- Closes the right side of a robot arm's elbow fork and carries one end of the elbow pivot. 500 a year, indoors, earthed.
- Datum: shoulder axis (0, 0), x forward, z up the arm, depth outward from the joint face. Elbow axis: (0, 280).
- Joint face: M5 threads at (12, 98), (6, 148), (−48, 150), (−59, 104); 5 mm dowels at (−22, 158), (−64, 122).
- Pivot: 54 mm spigot, flange at depth 8, four M4 on a 63 mm circle.
- Cover: rim at depth 26, M3 at (23, 124), (−67.5, 139), (41, 263), (−44, 274).
- Elbow stop: two urethane blocks, 19 wide, 12 thick, 22° long, at radius 67.6 round the elbow, centred 86° and 141° below x; 5 kN each. A 16 mm round head on the elbow strikes them: it comes in from the cheek's edges and reaches depth 13.
- A 16 mm harness, clipped here, comes out at (−22, 96) and returns through the pivot.
- The forearm needs 12.5 depth within 33 of (−80, 196), and 6 within 35 of (47, 181).
- Elbow zero: a 4 mm key is laid across the gap to the elbow, straight above its axis, in notches 4.5 deep from radius 46.5 outward.

The cheek has to be stiff at the pivot and light elsewhere, so I make it an open tray in A356. Every hollow opens to one face or the other, so it can be sand cast without a core. The floor is 4.5 mm thick and thickens to 8 mm under the pivot flange and the M5 screws. The joint face, rim and seats are milled, and so are the stop channels and the forearm hollows. Their pads are cast solid, up to 20.6 mm thick beside a floor of 7 mm with its stock, so the foundry has to chill or feed them against shrinkage.

The stop blocks lie in two blind channels, 20 mm wide and 13.6 mm deep. The closed ends take the thrust: 5 kN over 19 × 12 mm is 22 MPa. The casting is thickened there to leave 4.5 mm behind each channel. A shallow seat across both takes a keeper plate.

The two hollows for the forearm are deeper than the floor, so they get their own pads with 4.5 mm behind them. A window of 38 mm lets the harness out at an angle, and bosses in the tray take its clip and an earth screw.

CAD program (build123d, mm):

```python
"""Arm cheek. y = 0 is the middle plane of the arm: the joint face lies at y = -50, and depth runs from there toward -y."""

import math
from functools import cache
from typing import NamedTuple
from build123d import *

ARM_LENGTH = 280
J3_RANGE = (-209, 60)
AXIS = (0, 0)
J3 = (0, ARM_LENGTH)
SLOPE = math.tan(math.radians(1.1))  # draft of patterns and moulds
STOCK, WALL, CAST_COVE, LEAD_IN = 2.5, 4.5, 2.2, 0.5  # machining stock, cast wall and the cove at its foot, chamfer of the seats
LID_SHEET = 1.52
PITCH, FINE_PITCH = {3: 0.5, 4: 0.7, 5: 0.8, 8: 1.25, 10: 1.5, 16: 1.5}, 1  # by thread size; this part has no fine thread
CLEARANCE = {3: 3.4, 4: 4.5, 5: 5.5, 10: 11}
DOWEL_D = 5
DOWEL_GRIP = 0.02  # a dowel's hole is so much under its size where it is pressed, and over where it slides
NOTCH, NOTCH_DEPTH = (12, 4, 1.2), 4.5  # zero marks: at an axis's zero, the 4 mm key lies on 3 mm or more of flank on both sides of its joint
EARTH_THREAD = 8.5
UP, DOWN = (Align.CENTER, Align.CENTER, Align.MIN), (Align.CENTER, Align.CENTER, Align.MAX)


def circle_of(centre, pcd, count, first=0):
    """The places on a bolt circle."""
    turns = [math.radians(first + 360 * k / count) for k in range(count)]
    return [(centre[0] + pcd / 2 * math.cos(t), centre[1] + pcd / 2 * math.sin(t)) for t in turns]


def both_sides(*places):
    """The places with their mirror images."""
    return [(u, side * v) for u, v in places for side in (1, -1)]


def spot(up, place, level, tilt=0):
    """A frame whose z points the way "up", at a level on that axis and a place on the two other axes."""
    origin, normal, k = list(place), [0, 0, 0], "XYZ".index(up[1])
    origin.insert(k, level)
    normal[k] = int(up[0] + "1")
    return Rot(0, tilt, 0) * Plane(origin, x_dir=(1, 0, 0) if k else (0, 1, 0), z_dir=normal).location


J3_BEARING = (50, 65, 7)
J3_BLOCK, J3_CHANNEL, J3_PAST, STOP_SLEEVE = (19, 22, 12), (20, 13.6), 0.3, (10.2, 16, 4)  # width, span and height; width and depth
KEEPER_SPAN, KEEPER_SCREW_TURN = 59, 8
CHEEK_FLOOR = 8
CLIP_PAD = 13
CLIP_ARM = 18
TUBE_AT = (-22, 117)  # the cross tube
ARM = [(*TUBE_AT, 53.5), (158, 178, -135), (*J3, 52), (324, 130, 399.5)]
ARM_GAP = 50
ARM_RIM = 76
ARM_COVER_SCREWS = [(23, 124), (-67.5, 139), (41, 263), (-44, 274)]
J3_NOTCH_R = 46.5
FOREARM_RELIEFS = [((-80, 196), 66, 12.5), ((47, 181), 70, 6)]  # hollows in the inside of the cheeks (place, diameter, depth), for the rolling forearm
J3_CHEEK_SCREWS, J3_CHEEK_DOWELS = [(12, 98), (6, 148), (-48, 150), (-59, 104)], [(-22, 158), (-64, 122)]
J3_CABLE_WINDOW, J3_CLIP, J3_EARTH = (-22, 96), (-30, 182), (2, 169)
J3_STOP = (67, -9)
STUB_LIP = 9


def outline(circles, inset=0.0):
    """The taut line round circles (u, v, radius), anticlockwise, drawn in by inset."""
    ring = [(Vector(u, v), r - inset) for u, v, r in circles]
    normals = [math.atan2((b - a).Y, (b - a).X) - math.acos((ra - rb) / (b - a).length) for (a, ra), (b, rb) in zip(ring, ring[1:] + ring[:1])]
    arcs = []
    for k, (centre, r) in enumerate(ring):
        turn = (normals[k] - normals[k - 1]) % math.tau - (math.tau if r < 0 else 0)
        arcs.append([centre + Vector(math.cos(t), math.sin(t)) * r for t in (normals[k - 1], normals[k - 1] + turn / 2, normals[k])])
    return Wire([edge for a, b in zip(arcs, arcs[1:] + arcs[:1]) for edge in (Edge.make_three_point_arc(*a), Edge.make_line(a[2], b[0]))])


def sector(r, width, span, corner):
    """A piece of a ring of mean radius r, with round corners and its middle on +x."""
    inner, outer = ([Vector(radius, 0).rotate(Axis.Z, side * span / 2) for side in (-1, 0, 1)] for radius in (r - width / 2, r + width / 2))
    face = Face(Wire([Edge.make_three_point_arc(*outer), Edge.make_line(outer[2], inner[2]), Edge.make_three_point_arc(*inner[::-1]), Edge.make_line(inner[0], outer[0])]))
    return face.fillet_2d(corner, face.vertices())


def swung(place, joint, angle):
    """Where a place on a link lies in the link before it, when their joint stands at an angle."""
    return tuple(Vector(joint) + Vector(place).rotate(Axis.Z, -angle))[:2]


def side_line(circles, y, inset=0.0):
    return Plane.XZ.offset(-y) * outline(circles, inset)


def slab(circles, *levels):
    """A side outline lofted across the robot through levels (y, inset)."""
    return Solid.make_loft([side_line(circles, y, inset) for y, inset in levels], ruled=True)


def drafted(circles, y0, y1, inset=0.0):
    """A side outline from y0 to y1, with draft from the middle plane."""
    return slab(circles, *[(y, inset + SLOPE * abs(y)) for y in ([y0, 0, y1] if y0 * y1 < 0 else [y0, y1])])


def tray(circles, floor, rim):
    """The hollow on the outside of a cheek, which widens toward its rim."""
    inset = WALL + SLOPE * abs(rim)
    foot, out = inset + 2 * SLOPE * abs(rim - floor), math.copysign(1, rim)
    return slab(circles, (floor, foot + CAST_COVE), (floor + out * CAST_COVE, foot), (rim + out * 2 * STOCK, inset))


def posts(up, places, d, top, root, slope=2 * SLOPE):
    """Round bosses of diameter d at the level top, which widen toward the level root."""
    height = abs(top - root)
    shape = Solid.make_cone(d / 2 + slope * height, d / 2, height) if slope else Solid.make_cylinder(d / 2, height)
    return [spot(up, place, root) * shape for place in places]


class Cut(NamedTuple):
    """A machined feature, made from the side "up" at each of its places, from the level top to the level floor.

    face: all above the floor. pocket: size is length, width, corner. ring: size is inner and outer diameter. fan: the lower half of a ring.
    arc: size is mean radius, width, span, corner, and the angle of its middle.
    bore, seat (H7, with a lead-in), drill, ream, spot (flat bottom), sink (90 degrees): size is the diameter.
    tap: blind, threaded to the floor and drilled three pitches on. thread: tapped through.
    """
    kind: str
    note: str
    up: str
    places: list
    size: object
    top: float
    floor: float
    tilt: float = 0
    fine: bool = False

    @property
    def pitch(self):
        return FINE_PITCH if self.fine else PITCH[self.size]

    @property
    def depth(self):
        return abs(self.top - self.floor)


def cutter(cut):
    """What a feature takes away, with its mouth on z = 0."""
    with BuildPart() as tool:
        if cut.kind == "face":
            Box(1000, 1000, cut.depth, align=DOWN)
            Box(1000, 1000, 20, align=UP)
        elif cut.kind == "pocket":
            with BuildSketch():
                RectangleRounded(*cut.size)
            extrude(amount=-cut.depth)
        elif cut.kind == "arc":
            extrude(Rot(0, 0, cut.size[4]) * sector(*cut.size[:4]), amount=cut.depth, dir=(0, 0, -1))
        elif cut.kind in ("ring", "fan"):
            Cylinder(cut.size[1] / 2, cut.depth, align=DOWN)
            Hole(cut.size[0] / 2)
        elif cut.kind == "sink":
            Cone(cut.size / 2 - cut.depth, cut.size / 2, cut.depth, align=DOWN)
        else:
            Cylinder(cut.size / 2, cut.depth, align=DOWN)
        if cut.kind == "fan":
            split(bisect_by=Plane.XZ, keep=Keep.TOP if cut.up == "-Y" else Keep.BOTTOM)
        if cut.kind == "seat":
            Cone(cut.size / 2, cut.size / 2 + LEAD_IN, LEAD_IN, align=DOWN)
        if cut.kind == "tap":
            Cylinder((cut.size - cut.pitch) / 2, cut.depth + 3 * cut.pitch, align=DOWN)
    return tool.part


def machine(cuts):
    """Takes the features off the part that is being built, one after the other."""
    for cut in cuts:
        tool = cutter(cut)
        with Locations(*[spot(cut.up, place, cut.top, cut.tilt) for place in cut.places]):
            add(tool, mode=Mode.SUBTRACT, clean=False)


def faced(note, up, level):
    return Cut("face", note, up, [AXIS], None, level + int(up[0] + "1") * STOCK, level)


def zero_notch(up, joint, r, level, on_top=True, depth=NOTCH_DEPTH):
    """One half of an axis's zero mark, on top of its joint or in front of it, in to the radius r."""
    (length, width, corner), middle = NOTCH, r + NOTCH[0] / 2
    place, size = ((joint[0], joint[1] + middle), (width, length, corner)) if on_top else ((joint[0] + middle, joint[1]), NOTCH)
    return Cut("pocket", "zero notch", up, [place], size, level, level - int(up[0] + "1") * depth)


def earth_point(up, place, level):
    """A bare seat and a thread for an earth lug."""
    out = int(up[0] + "1")
    return [Cut("spot", "earth lug", up, [place], 14, level + out * STOCK, level), Cut("tap", "earth screw", up, [place], 4, level, level - out * EARTH_THREAD)]


def hollow_pads(hollows, face):
    """The metal behind the hollows of a cheek whose inside lies at y = face."""
    side = math.copysign(1, face)
    return [post for place, d, depth in hollows for post in posts("+Y" if side > 0 else "-Y", [place], d + 2 * WALL, face + side * (depth + WALL), face)]


def hollow_cuts(note, hollows, face, reach=10):
    side = math.copysign(1, face)
    return [Cut("bore", note, "-Y" if side > 0 else "+Y", [place], d, face - side * reach, face + side * depth) for place, d, depth in hollows]


def stub_pilot(bearing):
    return bearing[0] + 4


def stub_screws(bearing, centre):
    return circle_of(centre, stub_pilot(bearing) + STUB_LIP, 4, 45)


def clip_screw(clip):
    return [(clip[0] + CLIP_ARM, clip[1])]


def support_cheek(circles, gap, rim, joint, bearing, cover_screws, screws, clip, earth, window, pads, motor=None):
    """A cheek as cast: a tray with bosses for its stub, screws, cable clip and earth lug, a window (place, diameter) for the harness and one (circles) for a motor."""
    floor, seat = -gap - WALL, -gap - CHEEK_FLOOR - STOCK
    with BuildPart() as hollow:
        add(tray(circles, floor, -rim))
        add(posts("-Y", cover_screws, 9, -rim - 3 * STOCK, floor), mode=Mode.SUBTRACT)
        add(posts("-Y", [joint], stub_pilot(bearing) + 2 * STUB_LIP, seat, floor) + posts("-Y", screws, 16, seat, floor), mode=Mode.SUBTRACT)
        add(posts("-Y", [*clip_screw(clip), earth], 12, -gap - CLIP_PAD - STOCK, floor) + pads, mode=Mode.SUBTRACT)
    with BuildPart() as cheek:
        add(drafted(circles, -rim - STOCK, STOCK - gap))
        add(hollow.part, mode=Mode.SUBTRACT)
        for place, d in [(joint, stub_pilot(bearing) - 2 * STOCK - 1), window]:
            add(posts("+Y", [place], d, STOCK - gap, -gap - 15), mode=Mode.SUBTRACT)
        if motor:
            add(slab(motor, (STOCK - gap, 0), (-gap - 15, -0.7)), mode=Mode.SUBTRACT)
    return cheek.part


def support_cuts(gap, rim, joint, bearing, cover_screws, screws, dowels, clip, earth):
    seat = -gap - CHEEK_FLOOR
    return [faced("joint face", "+Y", -gap),
            Cut("drill", "cheek screws", "+Y", screws, CLEARANCE[5], -gap, seat - STOCK),
            faced("rim", "-Y", -rim),
            Cut("bore", "seat of the stub's flange", "-Y", [joint], stub_pilot(bearing) + 2 * STUB_LIP + 1, seat - STOCK, seat),
            Cut("seat", "stub", "-Y", [joint], stub_pilot(bearing), seat, 1 - gap),
            Cut("spot", "cheek screws", "-Y", screws, 10, -rim, seat),
            Cut("spot", "clip boss", "-Y", clip_screw(clip), 14, -gap - CLIP_PAD - STOCK, -gap - CLIP_PAD),
            Cut("drill", "dowel holes", "-Y", dowels, DOWEL_D - 0.2, seat - STOCK, -gap),
            Cut("ream", "dowel holes", "-Y", dowels, DOWEL_D + DOWEL_GRIP, seat - STOCK, -gap),
            Cut("thread", "stub screws", "-Y", stub_screws(bearing, joint), 4, seat, -gap),
            Cut("tap", "clip screw", "-Y", clip_screw(clip), 5, -gap - CLIP_PAD, 8.5 - gap - CLIP_PAD),
            *earth_point("-Y", earth, -gap - CLIP_PAD),
            Cut("tap", "cover screws", "-Y", cover_screws, 3, -rim, 6 - rim)]


J3_STOP_R = math.hypot(*J3_STOP)
J3_STOP_MIDDLE = math.degrees(math.atan2(J3_STOP[1], J3_STOP[0])) - sum(J3_RANGE) / 2 - 180
J3_NOSE = 180 - (J3_RANGE[1] - J3_RANGE[0]) / 2 - J3_PAST - math.degrees(math.asin(STOP_SLEEVE[1] / 2 / J3_STOP_R))
J3_TAIL = J3_NOSE - J3_BLOCK[1]
J3_STOPS = spot("-Y", J3, -ARM_GAP) * Rot(0, 0, J3_STOP_MIDDLE)
KEEPER_SCREWS = both_sides(*circle_of(AXIS, 2 * J3_STOP_R, 1, KEEPER_SCREW_TURN))


def channel_pads():
    """The metal round the two channels of the J3 stop, and a lower bridge between their ends, over which the harness runs."""
    pads = []
    for turn, span, depth in ((0, 2 * J3_TAIL, CHEEK_FLOOR), *[(side * (J3_TAIL + 18), 48, J3_CHANNEL[1] + WALL) for side in (1, -1)]):
        feet = [Pos(0, 0, z) * sector(J3_STOP_R, J3_CHANNEL[0] + 2 * WALL + flare, span + flare, 3 + flare / 2).outer_wire() for z, flare in ((0, 2), (depth, 0))]
        pads.append(J3_STOPS * Rot(0, 0, turn) * Solid.make_loft(feet, ruled=True))
    return pads


@cache
def arm_cheek_body():
    return support_cheek(ARM, ARM_GAP, ARM_RIM, J3, J3_BEARING, ARM_COVER_SCREWS, J3_CHEEK_SCREWS, J3_CLIP, J3_EARTH, (J3_CABLE_WINDOW, 38),
                         hollow_pads(FOREARM_RELIEFS, -ARM_GAP) + channel_pads())


ARM_CHEEK_CUTS = [
    *support_cuts(ARM_GAP, ARM_RIM, J3, J3_BEARING, ARM_COVER_SCREWS, J3_CHEEK_SCREWS, J3_CHEEK_DOWELS, J3_CLIP, J3_EARTH),
    *hollow_cuts("relief for the forearm", FOREARM_RELIEFS, -ARM_GAP),
    *[Cut("arc", "channel of a J3 stop", "+Y", [J3], (J3_STOP_R, J3_CHANNEL[0], 44, 5.6, side * (J3_TAIL + 22) - J3_STOP_MIDDLE), -ARM_GAP, -ARM_GAP - J3_CHANNEL[1])
      for side in (1, -1)],
    Cut("arc", "seat of the keeper", "+Y", [J3], (J3_STOP_R, J3_CHANNEL[0] + 1, KEEPER_SPAN + 1, 5.6, -J3_STOP_MIDDLE), -ARM_GAP, -ARM_GAP - LID_SHEET),
    Cut("thread", "keeper screws", "+Y", [swung(place, J3, -J3_STOP_MIDDLE) for place in KEEPER_SCREWS], 3, -ARM_GAP - LID_SHEET, -ARM_GAP - CHEEK_FLOOR),
    zero_notch("+Y", J3, J3_NOTCH_R, -ARM_GAP),
]

with BuildPart() as cheek:
    add(arm_cheek_body())
    machine(ARM_CHEEK_CUTS)

result = cheek.part
```
